Two identical walls, facing each other 60 mm apart, form the tower that guides a powered chair's seat lift; 40 are made a year. Heights are from the floor tray, lengths from the chassis middle. Two 60 mm wide guide blocks, centred at ±87 mm, have M6 threads 18 mm to either side at 199.5 and 265.5 mm, and 5 mm pins at 182.5 and 279.5 mm; each puts up to 2.6 kN up or down into a wall. A steel fork 59.2 mm wide rides up and down between the walls under the rear block; at the top it locks the rocking rear axle against tipping, and pushes a wall outward with up to 2 kN, 162 mm up and within 30 mm of the rear bulkhead. Welded bulkheads at ±137 mm, not exactly placed, take M6 screws 50 mm from the tower's centre plane at 44.5 and 264.5 mm. A 10 mm actuator pin crosses 20 mm behind the middle, 19 mm up, and the actuator's leads leave through the right wall, 26 mm ahead of the middle, near 145 mm. Three 72 × 100 mm circuit boards hang outside each wall at −78, 0 and 78 mm, centred 232.5 mm up. Batteries 60 mm from the centre plane need air; a deck closes the top at 288.5 mm.

The guide blocks load the wall in its plane, which suits folded sheet: 3.04 mm 5052, laser-cut. Each end turns outward into a flange that meets a bulkhead. Only the fork pushes across the sheet, and it does so beside the rear flange: between the flange's screws, 220 mm apart, 2 kN makes 109 N m, which the flange and 30 mm of wall (790 mm³) bear at about 140 MPa; 5052-H32 yields at 160. The wall is 272.2 mm long, leaving 0.9 mm at each end for shims, since the welded bulkheads cannot be trusted to a tenth.

The flanges carry pressed M6 nuts, so the screws are driven from outside the bulkheads and nobody has to hold a nut behind them. At each guide block four 6.6 mm holes pass the screws, and two 5 mm holes take the pins, which fix the position and carry shear.

The two walls are one part turned half round, so the actuator pin's 10.3 mm hole is repeated 20 mm either side of the middle. Twelve 4.2 mm holes take pressed standoffs for the boards. Three 64 mm windows below them let air through, and a 20 mm port passes the actuator's leads.

CAD program (OpenSCAD, mm):

```openscad
// Tower wall, drawn as the left one: +x is the chair's left, +y its back, and x = 0 the tower's centre plane.
//
// z = 0 is half the wall's height, 144.25 above the floor tray. The heights among the constants are from the ground,
// where the tray is at 45.5; only CLEVIS_PIN_Z is from the tray.

$fn = 96;
eps = 0.01;

SIDES = [1, -1];  // left, right
CLEAR_6 = 6.6;
SHEET = 3.04;
FLOOR_Z = 45.5;
BAY_Y = 137;
BULKHEAD_TOP = 334;
ACTUATOR_Y = 20;
EYE_PIN = 10;
ACTUATOR_PORT = [26, 190];
ACTUATOR_PORT_D = 20;
TOWER_X = 30;
TOWER_FLANGE_X = 62;
TOWER_BOLTS = [[50, 90], [50, 310]];
TOWER_SHIM = 0.91;  // picked from the gauges 0.3 to 1.52 to fill the gap to each welded bulkhead
CLEVIS_PIN_Z = 19;
COLUMN_Y = 87;
SLEEVE_SCREWS = [for (s = SIDES, z = [245, 311]) [s * 18, z]];
SLEEVE_PINS = [228, 325];
SLEEVE_PIN_D = 5;
DRIVER = [72, 100];
DRIVER_Y = [-78, 0, 78];
DRIVER_Z = 278;

TOWER_H = BULKHEAD_TOP - FLOOR_Z;
TOWER_MID = FLOOR_Z + TOWER_H / 2;
TOWER_END = BAY_Y - TOWER_SHIM - SHEET / 2;  // the middle line of the flange
BEND_R = 1.5 * SHEET;  // the middle line's radius at a bend

function corner_holes(size) =
    [for (s = SIDES, t = SIDES) [s * (size[0] / 2 - 5), t * (size[1] / 2 - 5)]];

DRIVER_POSTS = [for (y = DRIVER_Y, c = corner_holes(DRIVER)) [y + c[0], DRIVER_Z + c[1]]];

// The area between the bends' centres, running on past the flanges' edges.
module bend_core() {
    x = TOWER_X + SHEET / 2 + BEND_R;
    y = TOWER_END - BEND_R;
    translate([x, -y])
        square([TOWER_FLANGE_X + SHEET - x, 2 * y]);
}

// The section of the bent sheet.
module fold_section() {
    intersection() {
        difference() {
            offset(r = BEND_R + SHEET / 2) bend_core();
            offset(r = BEND_R - SHEET / 2) bend_core();
        }
        translate([0, -BAY_Y])
            square([TOWER_FLANGE_X, 2 * BAY_Y]);
    }
}

// A hole through the web, its height from the ground.
module web_hole(y, z, d) {
    translate([TOWER_X - eps, y, z - TOWER_MID])
        rotate([0, 90, 0])
            cylinder(d = d, h = SHEET + 2 * eps);
}

// A hole through the flange on side s, its height from the ground.
module flange_hole(s, x, z, d) {
    translate([x, s * (BAY_Y - TOWER_SHIM + eps), z - TOWER_MID])
        rotate([s * 90, 0, 0])
            cylinder(d = d, h = SHEET + 2 * eps);
}

module tower_wall() {
    difference() {
        linear_extrude(height = TOWER_H, center = true)
            fold_section();

        for (s = SIDES) {
            for (p = SLEEVE_SCREWS)
                web_hole(s * COLUMN_Y + p[0], p[1], CLEAR_6);
            web_hole(s * ACTUATOR_Y, FLOOR_Z + CLEVIS_PIN_Z, EYE_PIN + 0.3);
        }

        // the actuator's leads and air
        web_hole(ACTUATOR_PORT[0], ACTUATOR_PORT[1], ACTUATOR_PORT_D);
        for (y = DRIVER_Y)
            web_hole(y, 135, 64);

        for (p = DRIVER_POSTS)
            web_hole(p[0], p[1], 4.2);

        for (s = SIDES) {
            for (z = SLEEVE_PINS)
                web_hole(s * COLUMN_Y, z, SLEEVE_PIN_D);
            for (p = TOWER_BOLTS)
                flange_hole(s, p[0], p[1], 8.7);
        }
    }
}

tower_wall();
```
